- Covers the place where two leads enter a motor, and grips them. One lead may have to hold 40 N.
- Datum: the seat, z up; y rearward from the box's front; x from the middle.
- Seat: flat, 36 wide. M3 threads at x ±13.3, y 6.5 and 25, in two castings that meet at y 19.8. The screws reach 4 deep and are 6 long.
- Leads: 6.2 thick, at x ±5.6, z 4.4, leaving forward. To be squeezed to 5.2.
- Grommets: 8.4 wide, each with a flange from y 2 to 3.6 that stands out 0.8 all round.
- Lower clamp half: 17.6 wide, ribs 1.4 thick at y 4.3, 7.2 and 10.1, hollows down to z 1.8, a divider up to z 4.9.
- Ten wires come up through an opening at y 20 to 29, x ±8.5, and stay ahead of y 27.
- Height up to 22; IP40; 90 °C; 20,000 a year.

One moulding in PA6-GF30 does three jobs: hood, grommet holder and upper clamp jaw. The rooms open downward and the screw wells upward, so it leaves a simple two-part mould.

The front wall is 2 thick with two arches of 8.4. Box and leads go together from above, and the wall holds the grommets' flanges behind it. Three ribs hang from the roof over the lower ones. Their hollows top out at 7.0, which leaves 7.0 - 1.8 = 5.2 for each jacket.

The outside is 35 x 30 and 14 high. An 18 mm channel lets the wires bend forward into their jackets, and it widens to 31 between the screws. The long edges slope in to a 24 mm top.

Each screw stands in a 6 mm well with a 2 mm floor, so an M3 x 6 gets its 4 mm of thread. The wells cut through the sloping sides and a driver reaches straight down. Two screws hold each casting, and the front pair pulls the clamp shut.

CAD program (FreeCAD, mm):

```python
"""Cable box."""

import math
import FreeCAD as App
import Part
from FreeCAD import Vector

MOULD_DRAFT = 1
M3_CLEAR = 3.4
BOX_W, BOX_L, BOX_H, BOX_SIDE_H, BOX_TOP_W = 35, 30, 14, 6, 24
BOX_WALL, BOX_R, BOX_EDGE_R = 2, 1.5, 1.5
BOX_SCREW_X, BOX_SCREW_Y, BOX_WELL_D = 13.3, (6.5, 25), 6
LEAD_X = 5.6
LEAD_H = 4.4
CHANNEL_W, WELL_WALL, ROOM_R = 18, 1.3, 0.8
GROMMET_W, GROMMET_FLANGE, GROMMET_FLANGE_T = 8.4, 0.8, 1.6
CLAMP_GAP, CLAMP_R, CLAMP_T, CLAMP_PITCH, CLAMP_RIBS = 5.2, 3.2, 1.4, 2.9, 3
CLAMP_Y = [BOX_WALL + GROMMET_FLANGE_T + CLAMP_T / 2 + CLAMP_PITCH * k for k in range(CLAMP_RIBS)]
UPPER_JAW_H = 4.9
LEAD_SADDLE_W = CHANNEL_W - 0.4


def slope(angle):
    return math.tan(math.radians(angle))


def drafted(corners, height, draft):
    """A right-angled outline, drawn up from z = 0 and narrowing by the draft.

    The corners are (x, y, radius), anticlockwise. Inner corners widen into cones.
    """
    inset = height * slope(draft)
    up = Vector(0, 0, height)
    count = len(corners)
    faces, ends = [], []
    base_arcs, top_arcs = {}, {}
    for i, (x, y, radius) in enumerate(corners):
        point = Vector(x, y, 0)
        before = Vector(corners[i - 1][0], corners[i - 1][1], 0)
        after = Vector(corners[(i + 1) % count][0], corners[(i + 1) % count][1], 0)
        u = (point - before).normalize()
        v = (after - point).normalize()
        # Normals of the two sides, pointing into the outline
        nu, nv = Vector(-u.y, u.x, 0), Vector(-v.y, v.x, 0)
        turn = round(u.cross(v).z)
        if turn > 0 and radius == 0:
            head = point + (nu + nv) * inset + up
            ends.append((point, point, head, head))
            continue
        centre = point + (nu + nv) * (turn * radius)
        low, high = turn * radius, turn * radius - inset
        foot_1, foot_2 = centre - nu * low, centre - nv * low
        head_1, head_2 = centre - nu * high + up, centre - nv * high + up
        middle = (nu + nv).normalize()
        if radius > 0:
            base_arcs[i] = Part.Arc(foot_1, centre - middle * low, foot_2).toShape()
        top_arcs[i] = Part.Arc(head_1, centre - middle * high + up, head_2).toShape()
        faces.append(Part.makeLine(foot_1, head_1).revolve(centre, Vector(0, 0, turn), 90))
        ends.append((foot_1, foot_2, head_1, head_2))
    base, top = [], []
    for i in range(count):
        foot_1, head_1 = ends[i - 1][1], ends[i - 1][3]
        foot_2, head_2 = ends[i][0], ends[i][2]
        base.append(Part.makeLine(foot_1, foot_2))
        if i in base_arcs:
            base.append(base_arcs[i])
        top.append(Part.makeLine(head_1, head_2))
        if i in top_arcs:
            top.append(top_arcs[i])
        faces.append(Part.Face(Part.makePolygon([foot_1, foot_2, head_2, head_1, foot_1])))
    faces += [Part.Face(Part.Wire(base)), Part.Face(Part.Wire(top))]
    return Part.makeSolid(Part.makeShell(faces))


def box_gable(inset):
    """The cable box's section, inset from its outside, as a bar along y."""
    rise = math.atan2(BOX_H - BOX_SIDE_H, (BOX_W - BOX_TOP_W) / 2)
    top = BOX_TOP_W / 2 - inset * math.tan(rise / 2)
    foot = top + (BOX_H - inset) / math.tan(rise)
    outline = Part.makePolygon([
        Vector(-foot, 0, 0),
        Vector(foot, 0, 0),
        Vector(top, 0, BOX_H - inset),
        Vector(-top, 0, BOX_H - inset),
        Vector(-foot, 0, 0),
    ])
    return Part.Face(outline).extrude(Vector(0, BOX_L, 0))


def box_outside():
    hood = drafted([
        (-BOX_W / 2, 0, BOX_R),
        (BOX_W / 2, 0, BOX_R),
        (BOX_W / 2, BOX_L, BOX_R),
        (-BOX_W / 2, BOX_L, BOX_R),
    ], BOX_H + 1, MOULD_DRAFT)
    hood = hood.common(box_gable(0))
    # The two long edges of the flat top
    edges = [
        e for e in hood.Edges
        if abs(e.CenterOfMass.z - BOX_H) < 0.001
        and abs(abs(e.CenterOfMass.x) - BOX_TOP_W / 2) < 0.001
    ]
    return hood.makeFillet(BOX_EDGE_R, edges)


def arch(width, y, length):
    """An upside-down U round a lead, open below, from y rearward."""
    foot = width / 2 + LEAD_H * slope(2)
    left, right = Vector(-width / 2, y, LEAD_H), Vector(width / 2, y, LEAD_H)
    opening = Part.Wire([
        Part.makeLine(Vector(-foot, y, 0), left),
        Part.Arc(left, Vector(0, y, LEAD_H + width / 2), right).toShape(),
        Part.makeLine(right, Vector(foot, y, 0)),
        Part.makeLine(Vector(foot, y, 0), Vector(-foot, y, 0)),
    ])
    return Part.Face(opening).extrude(Vector(0, length, 0))


def jaws(way, root, tip):
    """The clamp's ribs from the height of their root to that of their tip, hollowed for both leads: way is 1 above the leads and -1 below."""
    width = CHANNEL_W + 1 if way > 0 else LEAD_SADDLE_W
    inset = abs(tip - root) * slope(MOULD_DRAFT / 2)
    ribs = []
    for y in CLAMP_Y:
        sections = []
        for z, d in ((root, 0), (tip, inset)):
            a, b = width / 2 - d, CLAMP_T / 2 - d
            sections.append(Part.makePolygon([
                Vector(-a, y - b, z),
                Vector(a, y - b, z),
                Vector(a, y + b, z),
                Vector(-a, y + b, z),
                Vector(-a, y - b, z),
            ]))
        ribs.append(Part.makeLoft(sections, True, True))
    z = LEAD_H + way * (CLAMP_GAP / 2 - CLAMP_R)
    leads = [
        Part.makeCylinder(CLAMP_R, BOX_L, Vector(x, 0, z), Vector(0, 1, 0))
        for x in (-LEAD_X, LEAD_X)
    ]
    return Part.makeCompound([rib.cut(leads) for rib in ribs])


def box_room():
    """What the core forms: the channel, the bay between the wells, the grommets' seats and the clamp's ribs."""
    block = BOX_WELL_D / 2 + WELL_WALL
    channel = CHANNEL_W / 2
    bay = BOX_W / 2 - BOX_WALL
    bay_front, bay_rear = BOX_SCREW_Y[0] + block, BOX_SCREW_Y[1] - block
    seat = LEAD_X + GROMMET_FLANGE + (GROMMET_W - 0.4) / 2
    seat_rear = BOX_WALL + GROMMET_FLANGE_T
    right = [
        (seat, BOX_WALL, 0),
        (seat, seat_rear, 0),
        (channel, seat_rear, 0),
        (channel, bay_front, ROOM_R),
        (bay, bay_front, ROOM_R),
        (bay, bay_rear, ROOM_R),
        (channel, bay_rear, ROOM_R),
        (channel, BOX_L - BOX_WALL, ROOM_R),
    ]
    left = [(-x, y, r) for x, y, r in reversed(right)]
    room = drafted(right + left, BOX_H, MOULD_DRAFT / 2)
    room = room.common(box_gable(BOX_WALL))
    room = room.cut(jaws(1, BOX_H - BOX_WALL, UPPER_JAW_H))
    opening = arch(GROMMET_W, 0, BOX_WALL + 0.5)
    room = room.fuse([opening.translated(Vector(x, 0, 0)) for x in (-LEAD_X, LEAD_X)])
    return room.removeSplitter()


def box_wells():
    wells = []
    for x in (-BOX_SCREW_X, BOX_SCREW_X):
        for y in BOX_SCREW_Y:
            wells.append(Part.makeCone(M3_CLEAR / 2, M3_CLEAR / 2 + 0.04, BOX_WALL, Vector(x, y, 0)))
            wells.append(Part.makeCone(BOX_WELL_D / 2 - 0.1, BOX_WELL_D / 2 + 0.05, BOX_H, Vector(x, y, BOX_WALL)))
    return wells


box = box_outside()
box = box.cut(box_room())
box = box.cut(box_wells())

result = box
Part.show(result)
```
